- Holds the first hose clamp of a desk robot model, and leads a thin wire bundle over the top of its balancer.
- Datum: the rear of two M2 threads in the balancer's cradle, on the cradle's outer face. x forward, z up, y inboard. The other thread is at x = 5, z = 0.
- Hose clamp: tenon 3.4 × 8 mm, corners 1.3 mm, at x = 27, z = 10.5, its long side 8° off vertical, the top leaning forward. A block of 8 × 13 mm, 2 mm thick, is glued on the tenon's end behind the bracket and keeps the clamp in. Someone may tug it with 10 N.
- Wires are tied at about x = −15.5, y = 29.5, z = 36.5.
- Balancer barrel: pivots at x = 0, z = 9.5, centred on y = 26. It is about 35 mm across, 40 mm over its pivots, and swings from −4° to +30°.
- The folded lower arm passes overhead from y = 4 to 22. At x = −15.5, y = 16.5 its underside is at z = 33, and it climbs 14° rearward.
- Needed: 3,000 a year. Visible, indoors.

The wires must pass between a swinging barrel and an arm that folds down above it, so the bracket has to be thin and stiff. I take 1.5 mm S355, laser-cut, bent and painted black.

The flat part lies on the cradle's face and reaches forward to the clamp. From its rear a strip climbs and leans inboard in two open bends, 60° and then 17°, with an inside radius of 6 mm. The bend lines slope by 10°, so that the strip's top follows the underside of the folded arm.

A 10 N tug down at the clamp acts 24.5 mm from the middle of the screws. They are only 5 mm apart, so the more heavily loaded one takes 245 / 5 + 5 = 54 N across its axis. Their holes are 2.2 mm, a close fit, because they also set how the bracket lies and the gap under the arm is small. The clamp's slot has 0.08 mm of play all round.

CAD program (CadQuery, mm):

```python
"""Balancer bracket. The brief's datum, the rear M2 thread, lies at x = -35, y = -44, z = 53.5; the axes run the same way."""

import math
import cadquery as cq

BALANCER_Y = -18
CRADLE_HALF = 26
BRACKET_T, BRACKET_SEAT = 1.5, BALANCER_Y - CRADLE_HALF
BRACKET_KNEE, BRACKET_SKEW = (-45, 70.6), 10  # the bend lines slope, so that the top lies under the folded lower arm
BRACKET_BEND, BRACKET_LEGS = 6, [(60, 26.3), (17, 12)]  # inside radius; from the knee on, each bend's degrees and the leg that follows it
BRACKET_STRIP = [(-2.8, 10), (-4.6, 7), (-11.3, -3.3), (-12, -4), (-12.8, -4.8)]  # its rear and front edge where the bends begin and end, and at its tip
BRACKET_PLATE = [(-47, 61.5, 12), (-44, 55, 3), (-35.5, 45, 2), (-24, 45, 2), (-14, 54.5, 4), (-4, 59, 2), (-4, 71.5, 2), (-12, 71.5, 2), (-12, 61.5, 2), (-22, 58.8, 4), (-33, 61, 4)]
BRACKET_SCREWS, FRAME_CLAMP, FRAME_CLAMP_DIP = [(-35, 53.5), (-30, 53.5)], (-8, 64), 8
BRACKET_SCREW_HOLE = 2.2  # ISO 273 fine for M2: the two screws also set how the bracket lies
BRACKET_HOLES, BRACKET_HOLE = [(-40.4, 57.2), (-25.4, 52.6), (-30, 47.6), (-25.4, 47.6)], 1.5
TENON_T = 3.4
TENON_W = 8
TENON_R = 1.3
MORTISE_PLAY = 0.08


def prism(workplane, depth, corners):
    """A polygon extruded from a workplane; a corner's third number is its radius."""
    body = workplane.polyline([c[:2] for c in corners]).close().extrude(depth)
    for u, v, radius in (c for c in corners if len(c) > 2 and c[2] > 0):
        spot = workplane.plane.toWorldCoords((u, v, depth / 2)).toTuple()
        body = body.edges(cq.selectors.NearestToPointSelector(spot)).fillet(radius)
    return body


def polar(radius, angle, centre=(0, 0)):
    """Angles count from the sketch's upward direction toward its right."""
    return centre[0] + radius * math.sin(math.radians(angle)), centre[1] + radius * math.cos(math.radians(angle))


def tenon_section(more=0, centre=(0, 0), turn=0):
    """The root of a hose clamp's tenon, so much larger all round. Unturned, the hose runs along the sketch's first axis."""
    return (
        cq.Sketch()
        .push([centre])
        .rect(TENON_T + 2 * more, TENON_W + 2 * more, turn)
        .reset()
        .vertices()
        .fillet(TENON_R + more)
    )


BRACKET_FOLD = cq.Location((BRACKET_KNEE[0], BRACKET_SEAT, BRACKET_KNEE[1]), (0, 1, 0), BRACKET_SKEW)


def bracket_plate(seat):
    """The flat part of the bracket, up to where its first bend begins."""
    root = -BRACKET_BEND * math.tan(math.radians(BRACKET_LEGS[0][0] / 2))
    spots = [(BRACKET_FOLD * cq.Location((x, 0, root))).toTuple()[0] for x in BRACKET_STRIP[0][::-1]]
    return prism(seat, BRACKET_T, [(spot[0], spot[2]) for spot in spots] + BRACKET_PLATE)


def bracket_strip():
    """The bent part of the bracket, about its knee."""
    corner, heading, cuts = (0, 0), 0, []
    inside, outside = [(0, -BRACKET_BEND)], [(-BRACKET_T, -BRACKET_BEND)]
    for angle, leg in BRACKET_LEGS + [(0, 0)]:
        half = math.radians(angle / 2)
        inside.append((*corner, BRACKET_BEND if angle else 0))
        outside.append((*polar(BRACKET_T / math.cos(half), heading + angle / 2 - 90, corner), BRACKET_BEND + BRACKET_T if angle else 0))
        for side, turn in ((-1, heading), (1, heading + angle)):
            cuts.append(cq.Location((0, *polar(side * BRACKET_BEND * math.tan(half), turn, corner)), (1, 0, 0), -turn))
        heading += angle
        corner = polar(leg, heading, corner)
    sections = [
        cq.Wire.makePolygon(
            [
                cq.Vector(rear, -2 * BRACKET_T, 0),
                cq.Vector(front, -2 * BRACKET_T, 0),
                cq.Vector(front, BRACKET_T, 0),
                cq.Vector(rear, BRACKET_T, 0),
            ],
            close=True,
        ).moved(cut)
        for cut, (rear, front) in zip(cuts, BRACKET_STRIP)
    ]
    profile = prism(cq.Workplane("YZ", origin=(-20, 0, 0)), 40, inside + outside[::-1])
    return cq.Workplane(obj=cq.Solid.makeLoft(sections, True)).intersect(profile)


seat = cq.Workplane("XZ", origin=(0, BRACKET_SEAT, 0))
result = (
    bracket_plate(seat)
    .union(cq.Workplane(obj=bracket_strip().val().moved(BRACKET_FOLD)))
    .copyWorkplane(seat)
    .pushPoints(BRACKET_SCREWS)
    .circle(BRACKET_SCREW_HOLE / 2)
    .cutBlind(BRACKET_T)
    .copyWorkplane(seat)
    .placeSketch(tenon_section(MORTISE_PLAY, FRAME_CLAMP, -FRAME_CLAMP_DIP))
    .cutBlind(BRACKET_T)
    .copyWorkplane(seat)
    .pushPoints(BRACKET_HOLES)
    .circle(BRACKET_HOLE / 2)
    .cutBlind(BRACKET_T)
)
```
